Under a mower's deck a V-belt runs between two pulleys, just above the spinning cutter. Keep grass and stones out. Measure x rearward from the crankshaft, y to the sides, and depth from the deck's flat underside.

The pulleys fill depths 3 to 21 mm. The crankshaft's is 94 mm across. The other, 75 across, sits at x = 298.4 and can move 15 forward or 10 back. A 45 mm hub runs down from the crankshaft to the cutter, whose bolt ends sweep past at depth 29.3.

The deck has M6 nuts at x = -37 and 335, y = ±68. Engine bolts with 16 mm washers sit at x = 50.8, y = ±87.9.

It will be hit by stones, soaked, and taken off for belt changes. 300 a year.

Between the pulleys at 21 mm and the bolt ends at 29.3 there is 8.3 mm for floor and clearances. A 2 mm steel pan, 26 deep, leaves 3 mm above its floor and 3.3 below.

Inside, the sides stand 53 mm from the middle, 6 from the large pulley. The pan runs from x = -60 to 353, so the small pulley keeps 5 mm when it is fully back. Flat feet reach out to y = ±77, which covers the nuts and misses the engine's washers by 3 mm. Four 6.6 mm holes take the screws.

A 51 mm hole lets the hub through with 3 mm all round and drains the pan. The price is that the cutter has to come off before the pan does. The end flaps stop 1 mm short of the deck, so the feet seat first.

It is laser cut from S235 and folded: feet, ends, then sides. Then its four corners are welded. A drawn pan would have closed corners without welds, but 300 a year won't pay for its die.

Sides that stop 6 mm short of the pan's ends, with end flaps that stop at y = ±49, would leave a slot 5.7 mm wide at each corner, as high as the pan, and let grass and small stones in. So the sides and their feet stop only 2.5 mm short, and the flaps reach y = ±52.5. In the bends at the floor both stop 4 mm short of the pan's outside, or they would overlap in the flat sheet. That leaves slots 0.7 mm wide, and a weld down each one, which also fills the small hole left at the bends, shuts it.

The part in build123d (millimetres):

```python
"""Belt guard. A folded pan over belt and both pulleys, welded shut down each corner; its feet lie under the deck at z = 0, the crankshaft is at x = -25, and it drains round the hub."""

from math import atan2, cos, degrees, pi, radians, sin, tan
from build123d import *

SIDES = (-1, 1)  # left, right; the right side mirrors the left


def polar(centre, radius, angle):
    return centre[0] + radius * cos(radians(angle)), centre[1] + radius * sin(radians(angle))


CRANK_X = -25
BELT_GUARD_X, BELT_GUARD_Y, BELT_GUARD_H, BELT_GUARD_T, BELT_GUARD_FOOT = (-85, 328), 55, 26, 2, 22
GUARD_BOLTS = [(x, s * (BELT_GUARD_Y + 13)) for x in (-62, 310) for s in SIDES]
HUB_D = 45
CLEAR = {3: 3.4, 4: 4.5, 5: 5.5, 6: 6.6, 8: 9, 10: 11, 12: 13}


def turn_at(a, b, c):
    """How far the way a, b, c turns left at b, in radians."""
    return (atan2(c[1] - b[1], c[0] - b[0]) - atan2(b[1] - a[1], b[0] - a[0]) + pi) % (2 * pi) - pi


def outline(corners):
    """A face through corners (u, v) or (u, v, radius)."""
    marks = []
    for a, b, c in zip([corners[-1], *corners], corners, [*corners[1:], corners[0]]):
        here = Vector(b[0], b[1])
        radius = b[2] if len(b) > 2 else 0
        back, on, half = (Vector(a[0], a[1]) - here).normalized(), (Vector(c[0], c[1]) - here).normalized(), abs(turn_at(a, b, c)) / 2
        reach = radius * tan(half)
        marks.append([here + back * reach, here + (back + on).normalized() * radius * (1 / cos(half) - 1), here + on * reach] if radius else [here])
    edges = []
    for mark, following in zip(marks, [*marks[1:], marks[0]]):
        edges += [Edge.make_three_point_arc(*mark)] if len(mark) > 1 else []
        edges += [Edge.make_line(mark[-1], following[0])] if (mark[-1] - following[0]).length > 1e-6 else []
    face = Face(Wire(edges))
    return face if face.normal_at().Z > 0 else -face


def beside(line, gap):
    """The corners of a line that runs gap to the left of the given one."""
    turns = [0, *(turn_at(*three) for three in zip(line, line[1:], line[2:])), 0]
    heads = [atan2(b[1] - a[1], b[0] - a[0]) for a, b in zip([line[0], *line], [line[1], *line[1:]])]
    return [polar(p, gap / cos(turn / 2), degrees(head + turn / 2) + 90) for p, head, turn in zip(line, heads, turns)]


def bent(line, thickness, radius):
    """The section of a bent sheet. line is one face; the metal lies to its left (right, if thickness is negative). A corner may name its own inner radius."""
    near, far = [], []
    for k, (p, q) in enumerate(zip(line, beside(line, thickness))):
        inner = p[2] if len(p) > 2 else radius
        radii = (inner + abs(thickness), inner)[::1 if turn_at(*line[k - 1:k + 2]) * thickness > 0 else -1] if 0 < k < len(line) - 1 else (0, 0)
        near.append((p[0], p[1], radii[0]))
        far.append((*q, radii[1]))
    return outline(near + far[::-1])


fold, seam = 2 * BELT_GUARD_T, BELT_GUARD_T + 0.5  # how far short of the pan's outside the metal stops at a corner: in the floor's bends, and above them
front, rear = BELT_GUARD_X[0] + seam, BELT_GUARD_X[1] - seam
half = [(BELT_GUARD_Y, -BELT_GUARD_H), (BELT_GUARD_Y, -BELT_GUARD_T), (BELT_GUARD_Y + BELT_GUARD_FOOT, -BELT_GUARD_T)]
with BuildPart() as guard:
    extrude(Plane.YZ.offset(front) * bent([(-y, z) for y, z in half[::-1]] + half, BELT_GUARD_T, BELT_GUARD_T), amount=rear - front)
    for way, x in zip(SIDES, BELT_GUARD_X):
        with Locations((x, 0, -BELT_GUARD_H)):
            Box(2 * fold, 3 * BELT_GUARD_Y, 2 * fold, mode=Mode.SUBTRACT)  # floor and side bends end where the flap's bend begins
        extrude(Plane.XZ * bent([(x - way * fold, -BELT_GUARD_H), (x, -BELT_GUARD_H), (x, -1)], way * BELT_GUARD_T, BELT_GUARD_T), amount=BELT_GUARD_Y - fold, both=True)
        with Locations((x - way * BELT_GUARD_T / 2, 0, fold - BELT_GUARD_H)):
            Box(BELT_GUARD_T, 2 * (BELT_GUARD_Y - seam), BELT_GUARD_H - fold - 1, align=(Align.CENTER, Align.CENTER, Align.MIN))  # above its bend the flap reaches out to the weld
    with Locations((CRANK_X, 0)):
        Hole(HUB_D / 2 + 3)
    with Locations(*GUARD_BOLTS):
        Hole(CLEAR[6] / 2)

result = guard.part
```
